Our drone lands on two skids, each a carbon tube 16 mm in diameter and 240 mm long. A metal fitting 24 mm wide grips the tube at its middle, with a ring 23 mm in diameter round it. That leaves 108 mm of bare tube on either side.

Please design what covers those bare lengths. It should soften landings on gravel and hard ground, and keep both the tube and the metal ring off the surface. The aircraft's height is set for a skid 30 mm thick at the ground. A hard landing puts about 85 N on one skid, sometimes on one end only. The covers will wear, so the user should be able to change them in the field without tools or glue. Allow for 600 a year.

A plain sleeve does the whole job, so I cut it from extruded foam tube. It needs no tooling and almost no labour.

The outside is 30 mm, as the aircraft's height requires. That gives a wall of 7.25 mm and stands the foam 3.5 mm proud of the 23 mm ring, so the foam meets the ground first. If 85 N lands on one sleeve, the foam under the tube carries it, and the pressure over that 108 x 16 mm strip is about 0.049 MPa. How far the foam sinks under that should be checked on a sample.

The bore is 15.5 mm on a 16 mm tube. The foam stretches by 0.5 mm and grips without glue, and a worn sleeve pulls off over the tube's end. At 108 mm long it fills the space from the fitting to the end of the tube.

CAD program (CadQuery, mm):

```python
"""Skid foam."""

import cadquery as cq

FOAM_D, FOAM_BORE, SKID_TUBE = 30, 15.5, (16, 14, 240)
TEE_W = 24
FOAM_L = (SKID_TUBE[2] - TEE_W) / 2

result = (
    cq.Workplane("XY")
    .circle(FOAM_D / 2)
    .circle(FOAM_BORE / 2)
    .extrude(FOAM_L)
)
```
